This piece hangs a hand truck's axle from its side frame, one on each side. Depths are from the front rail's axis, heights from the floor. The rails are 25 mm tubes at depths 0 and 190; the front one ends 6 mm up and the rear one 110 mm up. The 20 mm axle lies at depth 108, height 101.5, and doesn't turn. A wheel spacer bears on the outer face, which lies 10 mm inboard of the rails' axes.

An M10 screw at depth 165, height 188.5 clamps the stair climber's lower axle to the inner face. A gusset from the nose plate welds to the same face, up to depth 42, between heights 38 and 86.

The axle pushes up with 2,670 N; allow 1.5 times. The welded frame is powder coated, 0.08 mm thick; the axle is only zinc plated. Make 4,000 a year.

A flat plate can reach every one of these points, so I cut it by laser from 5 mm S355 and weld it to both rails. The axle's pressure in its hole is only 2,670 / (20 x 5) = 27 MPa, so the outline is set by what has to be joined.

A sloping web runs from the front rail's foot, under the axle, to the rear rail, where the weld is 110 mm long. It keeps about 25 mm of steel below the axle's hole. The front edge is welded over 83 mm at the foot, beside the gusset, and again over 30 mm at the top. Between them is an open window, and a 36 mm hole above the axle saves more weight. The inner corners have 15 mm radii.

The axle's hole is 20.4 mm, which leaves at least 0.24 mm of play after coating. The climber's screw gets an 11 mm hole.

CAD program (CadQuery, mm):

```python
"""Axle bracket."""

from math import sqrt
import cadquery as cq

RAIL_D = 25
DEPTH = 190
RUNG_D = 20
PLATE_T = 5
RAIL_R = RAIL_D / 2
SEAT = sqrt(RAIL_R**2 - (RUNG_D / 2) ** 2)  # rungs and side plates meet a rail this far from its centre
WHEEL_D = 203
AXLE_D = 20
AXLE = (108, WHEEL_D / 2)
CLIMBER = (165, 272)
CLIMBER_SPAN = 167
BOLT_Z = (CLIMBER[1] - CLIMBER_SPAN / 2, CLIMBER[1] + CLIMBER_SPAN / 2)

front, rear = SEAT, DEPTH - SEAT
side = (
    cq.Workplane("YZ")
    .polyline([(front, 12), (128, 72), (rear, 122), (rear, 232), (front, 232), (front, 202), (85, 202),
               (85, 135), (45, 95), (front, 95)])
    .close()
    .extrude(PLATE_T / 2, both=True)
    .edges("|X")
    .edges(cq.selectors.BoxSelector((-PLATE_T, front + 1, 0), (PLATE_T, rear - 1, 300)))
    .fillet(15)
)
holes = (
    cq.Workplane("YZ")
    .moveTo(*AXLE).circle(AXLE_D / 2 + 0.2)
    .moveTo(AXLE[0] + 8, 160).circle(18)  # lightening hole
    .moveTo(CLIMBER[0], BOLT_Z[0]).circle(5.5)
    .extrude(PLATE_T, both=True)
)

result = side.cut(holes)
```
